Please design the lower body of a 50 g propeller-driven toy car for indoor floors; we need 1,000 a year.

Measure from the underside, on the centre line below the front axle. Two 2 mm steel axles cross the body 4 mm up, at 0 and 38.5 mm aft, and turn in it at up to 780 rpm. Their collars run against it, 12.4 mm either side of the centre line. The front wheel, 25 mm across and 3.4 mm wide, sits mid-axle with 0.4 mm of play each way. It goes in from the front, before its axle.

A snap-on deck closes the top. Its 1 mm skirts have outer faces at ±12 mm and end 9.6 mm up. Their barbs reach in to ±10.36 mm and catch at 10.9 mm up. Inner ribs start at ±8.85 mm, and the deck's underside is at 13 mm. The propeller's blades sweep from 64.6 mm aft.

The deck's skirts and barbs fit 24 × 14 mm PVC cable trunking, so I saw the body from that profile. It comes with the beaded tongues that the barbs catch, and with two parallel 1 mm walls.

The walls serve as bearings. Even with the whole 0.5 N on one axle, each hole sees 0.25 N on 2 × 1 mm, or 0.13 MPa, so plain greased holes of 2.15 mm are enough. One jig drills both walls in line.

A milled slot 8.5 mm wide lets the wheel through the floor, with over 2 mm free on each side after its play. It ends 14.5 mm aft, some 2.4 mm behind the tyre, and is open at the front so that the wheel can slide in. Its corners have a 2.5 mm radius, for a 5 mm cutter.

The body starts 4.5 mm ahead of the front axle, which leaves 3.4 mm of wall before the hole. It ends at 60.5 mm, 4.1 mm short of the blades.

The part in build123d (millimetres):

```python
"""Chassis."""

from math import radians, tan
from build123d import *

AXLE_HOLE = 2.15  # plain bearing in the chassis walls, greased
WHEELBASE = 38.5
TYRE_D = 24.4
TRUNK_W = 24
TRUNK_H = 14
WALL = 1
TRUNK_CORNER = 1
AXLE_UP = 4  # axles above the underside
SEAM = 9.6  # the lid's skirt begins here
SKIRT = 1
TONGUE = 1
BARB = 0.45  # catch of lid and tongue; a squeeze on the trunking's walls lets it go
BARB_FLANK = 15  # its slope takes up the profiles' scatter and draws the lid down
BARB_H = 1.3
BARB_LAND = 0.5
SNAP_PLAY = 0.15  # the seam's width; the bead has the same play
CHASSIS_FRONT = -4.5
BODY_REAR = 60.5
CHASSIS_SLOT_W = 8.5
CHASSIS_SLOT_END = 14.5
SLOT_R = 2.5  # rear corners of the wheel slot
NECK_X = TRUNK_W / 2 - SKIRT - SNAP_PLAY - BARB  # the tongue's outer face under its bead


def across(y):
    """The plane square to the car's length at y: x to the left, its second axis up, its normal forward."""
    return Plane.XZ.offset(-y)


def mirrored(half):
    """A closed outline from its +x half."""
    return [*half, *[(-x, z) for x, z in reversed(half)]]


def chassis_section():
    """The trunking: floor, two walls, and on each wall a set-in tongue with a bead for the lid."""
    side = TRUNK_W / 2
    neck, bead = NECK_X, NECK_X + BARB
    back = neck - TONGUE
    catch, top = SEAM + BARB_H, TRUNK_H - WALL
    crest = catch + BARB * tan(radians(BARB_FLANK))
    with BuildSketch() as section:
        Polygon(*mirrored([(side, 0), (side, SEAM - SNAP_PLAY), (neck, SEAM - SNAP_PLAY), (neck, catch), (bead, crest),
                           (bead, crest + BARB_LAND), (neck, top), (back, top), (back, SEAM - WALL), (side - WALL, SEAM - 2 * WALL), (side - WALL, WALL)]), align=None)
        fillet(section.vertices().group_by(Axis.Y)[0], TRUNK_CORNER)
        fillet(section.vertices().filter_by(lambda v: abs(v.Y - WALL) < 0.01 and abs(v.X) < side - WALL / 2), WALL / 2)
    return section.sketch


def wheel_slot(width, end):
    with BuildSketch() as slot:
        with Locations((0, end)):
            RectangleRounded(width, TYRE_D + end, SLOT_R, align=(Align.CENTER, Align.MAX))
    return slot.sketch


section, slot = chassis_section(), wheel_slot(CHASSIS_SLOT_W, CHASSIS_SLOT_END)
with BuildPart() as chassis:
    extrude(across(BODY_REAR) * section, BODY_REAR - CHASSIS_FRONT, dir=(0, -1, 0))
    extrude(slot, WALL, mode=Mode.SUBTRACT)
    with BuildSketch(Plane.YZ):
        with Locations((0, AXLE_UP), (WHEELBASE, AXLE_UP)):
            Circle(AXLE_HOLE / 2)
    extrude(amount=TRUNK_W, both=True, mode=Mode.SUBTRACT)

result = chassis.part
```
